- Guides a spring-loaded safety plunger, holds its return spring and limits its stroke to 5 mm.
- Datum: distance from the axis of the rotating case that carries it all (mm).
- Bracket: a plate from 74.1 to 76.7, tapped M12 × 0.75.
- Plunger: Ø6, its tip at 77 when at rest. Its Ø9 collar has its outer face at 66.7 at rest.
- Return spring: outside Ø7.4, standing on the collar; 8.7 long at rest and 3.7 with the plunger out.
- Room: fixed pins pass at 78.5.
- Load: when the plunger strikes a pin, an estimated 3.3 kN sideways.
- It goes in last, over plunger and spring, and must come out again for service.
- Oil mist; 8,000 a year.

Three jobs share one axis here, so a hollow screw does them all. Its 6.2 mm hole guides the plunger. Behind it a 7.9 mm bore takes the 7.4 mm spring, whose end rests on the step at radius 75.4. The skirt ends at radius 71.7, exactly 5 mm above the resting collar, and stops it there: the 9 mm collar can't enter the bore.

The outer end is at radius 76.8, practically flush with the bracket, and clears the pins by about 1.5 mm. There is no room for a head, and the plunger fills the middle. I therefore cut a slot across the face, 1.2 mm wide and 0.7 mm deep, for a forked driver that straddles the plunger.

In an arrest the plunger bears on a lip only 1.4 mm thick, less the slot: at least 3,300 / (6 × 1.4 − 1.2 × 0.7) = 437 MPa, and more because the blow lands beyond the lip. So the screw is turned from C45 bar and hardened. Thread lock holds it in the bracket.

The part in CadQuery (millimetres):

```python
"""Plunger screw."""

import cadquery as cq

CUP_R = 65
CUP_T = 0.91
PLUNGER_HOLE = 6.2
PLUNGER_STROKE = 5
COLLAR_Z = (CUP_R + CUP_T, CUP_R + CUP_T + 0.8)
GLAND_D = 12
GLAND_BORE = 7.9
GLAND_FLOOR = 75.4
GLAND_TOP = 76.8
GLAND_SLOT = (1.2, 0.7)
GLAND_SKIRT = COLLAR_Z[1] + PLUNGER_STROKE


skirt, r = GLAND_SKIRT, GLAND_D / 2
screw = (
    cq.Workplane("XZ")
    .polyline([
        (GLAND_BORE / 2, skirt),
        (r - 0.5, skirt),
        (r, skirt + 0.5),
        (r, GLAND_TOP),
        (PLUNGER_HOLE / 2, GLAND_TOP),
        (PLUNGER_HOLE / 2, GLAND_FLOOR),
        (GLAND_BORE / 2, GLAND_FLOOR),
    ])
    .close()
    .revolve(360, (0, 0, 0), (0, 1, 0))
)

# for a forked driver to DIN 3115, which straddles the plunger
slot = cq.Workplane("XY", origin=(0, 0, GLAND_TOP)).box(GLAND_D + 1, GLAND_SLOT[0], 2 * GLAND_SLOT[1])

result = screw.cut(slot)
```
